On the rear cuff of an arm-worn glove, one half of the closure starts under the wrist support and comes up the thumb side. Seen along the arm, with the datum on the crown of the back panel, y to the thumb and z up, the support's underside lies at z = -55 from y = -19 to 13; this piece is sewn there. On the thumb side, a loop-pile patch hangs from the panel with its outer face at y = 31.5, and 1 mm hook tape comes between the two. A second strap with hooks arrives from below and must close on this piece's outer face. The next cuff is 35.5 mm further along the arm. The closure carries about 50 N and is opened daily with one hand. It gets sweat and washing, and 400 are made a year.

One face lies toward the arm and the other must take hooks, so I choose a padded laminate 2 mm thick with loop pile outside. It is a plain cut strip that bends to the arm when worn.

The width is 34 mm, which leaves 1.5 mm to the next cuff at its 35.5 mm pitch. The strip starts at y = -19 and covers the support's whole width, so the seam can use all of it. It then turns up with a 10 mm bend, slopes for about 25 mm and stands upright at y = 33.5, which leaves exactly the hook tape's 1 mm over the patch. The second strap closes on the slope and on the stretch under the support before it. The tip leans in to y = 30 at the height of the crown, where the other hand can reach it. In all it is about 98 mm long. The tip's corners are rounded to 6 mm so that they don't catch on a sleeve.

The model, in build123d:

```python
"""Rear flap."""

import math
from collections import namedtuple
from build123d import *

SUPPORT = [(0, -48.5), (114, -48.5, 14), (133, -39.5, 14), (163, -39.5)]  # its skin side: x, z, radius
SUPPORT_Y, SUPPORT_W, SUPPORT_T, POCKET_T = -3, 32, 3, 0.5
SPLINT_T = 3
SUPPORT_H = SUPPORT_T + SPLINT_T + POCKET_T
STRAP_W = 34
STRAP_T = 2
STRAP_CORNER = 6
FLAP_Z = SUPPORT[0][1] - SUPPORT_H - STRAP_T / 2
FLAP_FOOT, FLAP_HEEL_R, FLAP_KNEE_R = (SUPPORT_Y - SUPPORT_W / 2, FLAP_Z), 10, 10
Flap = namedtuple("Flap", "heel_y side_y knee_z bend tip")
FLAPS = {"Rear": Flap(18.5, 33.5, -35, (-10, 15), (30, 0)), "Centre": Flap(17, 36.5, -39, (-10, 15), (35, 0)), "Front": Flap(15.5, 43.5, -44, (-7.4, 7), (28, -1.2))}


def heading(path, leg):
    (y0, z0), (y1, z1) = path[leg][:2], path[leg + 1][:2]
    return Vector(y1 - y0, z1 - z0).normalized()


def spot(path, leg, along, left=0):
    """The point so far along a leg of a path (leg -2 is the last), and so far to its left."""
    way = heading(path, leg)
    return path[leg][0] + way.X * along - way.Y * left, path[leg][1] + way.Y * along + way.X * left


def from_tip(path, along, left=0):
    return spot(path, -2, math.dist(path[-2][:2], path[-1][:2]) + along, left)


def turn_at(path, k):
    """Degrees by which a path turns to the left at corner k."""
    a, b = heading(path, k - 1), heading(path, k)
    return math.degrees(math.atan2(a.cross(b).Z, a.dot(b)))


def beside(path, left):
    """The path that runs parallel to this one."""
    corners = [(*spot(path, k, left * math.tan(math.radians(turn_at(path, k) / 2)), left), path[k][2] - math.copysign(1, turn_at(path, k)) * left)
               for k in range(1, len(path) - 1)]
    return [spot(path, 0, 0, left), *corners, from_tip(path, 0, left)]


def flap_path(name):
    """Across the underside of the support, round its heel and knee, and up the thumb side to its tip."""
    flap = FLAPS[name]
    return [FLAP_FOOT, (flap.heel_y, FLAP_Z, FLAP_HEEL_R), (flap.side_y, flap.knee_z, FLAP_KNEE_R), (flap.side_y, *flap.bend), flap.tip]


name = "Rear"
path = flap_path(name)
thickness = STRAP_T
width = STRAP_W
corner = STRAP_CORNER

sides = [beside(path, side * thickness / 2) for side in (1, -1)]
with BuildPart() as strip:
    with BuildSketch(Plane.YZ):
        with BuildLine():
            for side in sides:
                if len(side) > 2:
                    FilletPolyline(*[p[:2] for p in side], radius=[p[2] for p in side[1:-1]])
                else:
                    Line(*side)
            Line(sides[0][0], sides[1][0])
            Line(sides[0][-1], sides[1][-1])
        make_face()
    extrude(amount=width / 2, both=True)
    if corner:
        fillet([min(strip.edges(), key=lambda e: (e.center() - (x, *path[-1][:2])).length) for x in (width / 2, -width / 2)], corner)

result = strip.part
```
